Design a hand grip that pushes onto the end of a 22 mm powder-coated steel tube and stays put without glue. It is used on three bars of an exercise bench, for push-ups, leg raises and a spring-loaded pull. The tightest of the three leaves 102 mm between the tube's end and a foam roller.

The hardest load is 320 N from one hand in a push-up, pressing across the bar. Leg raises pull across it with 300 N. Hands are sweaty and mustn't slide off the end. Each bench has six, so the yearly number is 180,000.

Sweaty hands and a glue-free fit both call for a soft rubber sleeve, here in TPE. The bore is 21.5 mm, half a millimetre under the tube, so it grips by stretching.

The sleeve is 100 mm long, a hand's width, and 29 mm in diameter. A 32 mm collar at each end, 9 mm wide, stops the hand from sliding off. Between the collars stand four rows of four studs, 8 mm across and 1 mm high, which give the palm some hold.

It is injection moulded in two halves round a core that draws out along the bore. The rows are a quarter turn apart: two face the opening direction and two lie on the parting line, so no stud catches. The wall is 3.75 mm along the sleeve.

The model, in CadQuery:

```python
"""Grip."""

import cadquery as cq

GRIP_D, GRIP_L, GRIP_BORE, COLLAR_D, COLLAR_L = 29, 100, 21.5, 32, 9
STUD_D, STUD_H, STUD_PITCH, STUDS, STUD_ROWS = 8, 1, 20, 4, 4

stud_row = (
    cq.Workplane("YZ", origin=(GRIP_D / 2, 0, 0))
    .pushPoints([(0, (k - (STUDS - 1) / 2) * STUD_PITCH) for k in range(STUDS)])
    .circle(STUD_D / 2)
    .extrude(2 * STUD_H, both=True)
    .intersect(cq.Workplane("XY").cylinder(GRIP_L, GRIP_D / 2 + STUD_H))
)
collar = cq.Workplane("XY").cylinder(COLLAR_L, COLLAR_D / 2).edges("%CIRCLE").fillet(1)

grip = cq.Workplane("XY").cylinder(GRIP_L, GRIP_D / 2)
for k in range(STUD_ROWS):
    grip = grip.union(stud_row.rotate((0, 0, 0), (0, 0, 1), k * 360 / STUD_ROWS))
for z in ((GRIP_L - COLLAR_L) / 2, (COLLAR_L - GRIP_L) / 2):
    grip = grip.union(collar.translate((0, 0, z)))

result = grip.faces(">Z").workplane(origin=(0, 0, 0)).hole(GRIP_BORE)
```
